Inside a robot joint, the output bearing's inner ring has to be clamped to the output flange. Take the ring's rear face as zero, rearward positive: the ring has a 30 mm bore and a face out to 34.5 mm, beyond which the fixed outer ring begins; the flange's hub ends inside the bore at -1.65 with six M2 threads on a 26 mm circle, and its 18 mm boss passes through the middle; the reducer's thin diaphragm lies at 2.3 and flexes, so nothing may touch it. The clamp must hold against a tilting moment of 5.6 N m, turns with the output at up to 180 deg/s in grease, and is needed 1,500 times a year.

Only 2.3 mm lies between bearing and diaphragm, so the plate uses the bearing's bore as well. A nose, 29.96 mm across and 1.5 mm long, centres it there. It stops 0.15 mm short of the hub, and the screws press on the bearing ring alone.

The whole part is 3.5 mm thick and ends at 2.0, which leaves 0.3 mm to the diaphragm. Spot faces leave a 2.2 mm floor, and 1.3 mm button heads on it end flush with the rear.

Six M2 screws at 0.22 N m give about 3.3 kN. They lie inside the ring they clamp and bend the plate, so it is 7075-T6, far stronger than 6061, and the torque is a limit. The outside, 33.6 mm, stays clear of the fixed ring. Pilot and clamping face are turned in one chucking.

The part in FreeCAD (millimetres):

```python
"""Bearing retainer.

z = 0 is the front end of the nose, 1.5 ahead of the bearing ring's rear face, and z points to the rear.
A name that ends in _S is a station: millimetres behind the face of the output flange, where the ring's rear face is at 13.5.
"""

import math
import FreeCAD as App
import Part
from FreeCAD import Vector

BREAK = 0.2
LEAD = 0.3
BOND_GAP = 0.04
RETAINER_SCREWS = (26, 6, 0)
CLEAR = {1.6: 1.8, 2: 2.2, 2.5: 2.7, 3: 3.2}
RETAINER_SCREW = (2, 5)
ROLLER_BEARING, ROLLER_S = (30, 41, 5), 8.5  # bore, outside, width
RETAINER_S = 12
RETAINER_D, RETAINER_BORE, RETAINER_T, RETAINER_FLOOR, RETAINER_SPOT_D = 33.6, 18.4, 3.5, 2.2, 3.8
ROLLER_END_S = ROLLER_S + ROLLER_BEARING[2]


def polar(r, angle):
    return r * math.cos(math.radians(angle)), r * math.sin(math.radians(angle))


def angles(pattern):
    """The angles of an even or an uneven hole circle."""
    if len(pattern) == 2:
        return list(pattern[1])
    return [pattern[2] + 360 * k / pattern[1] for k in range(pattern[1])]


def spots(pattern):
    return [polar(pattern[0] / 2, a) for a in angles(pattern)]


def outline(corners, origin=0):
    """Points (r, 0, z) of a turned section from its corners (diameter, station, chamfer), measured from origin."""
    plain = [Vector(c[0] / 2, 0, c[1] - origin) for c in corners]
    points = []
    for k, (corner, p) in enumerate(zip(corners, plain)):
        ends = (plain[k - 1], plain[(k + 1) % len(plain)])
        points += [p + (q - p).normalize() * corner[2] for q in ends] if len(corner) > 2 else [p]
    return points


def section(points):
    """The half section that is revolved about z."""
    return Part.Face(Part.makePolygon(points + [points[0]]))


RETAINER_SECTION = outline([
    (RETAINER_BORE, RETAINER_S, BREAK), (ROLLER_BEARING[0] - BOND_GAP, RETAINER_S, LEAD), (ROLLER_BEARING[0] - BOND_GAP, ROLLER_END_S),
    (RETAINER_D, ROLLER_END_S), (RETAINER_D, RETAINER_S + RETAINER_T, LEAD), (RETAINER_BORE, RETAINER_S + RETAINER_T, BREAK)], RETAINER_S)

retainer = section(RETAINER_SECTION).revolve(Vector(0, 0, 0), Vector(0, 0, 1), 360)
for x, y in spots(RETAINER_SCREWS):
    retainer = retainer.cut(Part.makeCylinder(CLEAR[RETAINER_SCREW[0]] / 2, RETAINER_T + 2, Vector(x, y, -1)))
    retainer = retainer.cut(Part.makeCylinder(RETAINER_SPOT_D / 2, RETAINER_T, Vector(x, y, RETAINER_FLOOR)))

result = retainer
Part.show(result)
```
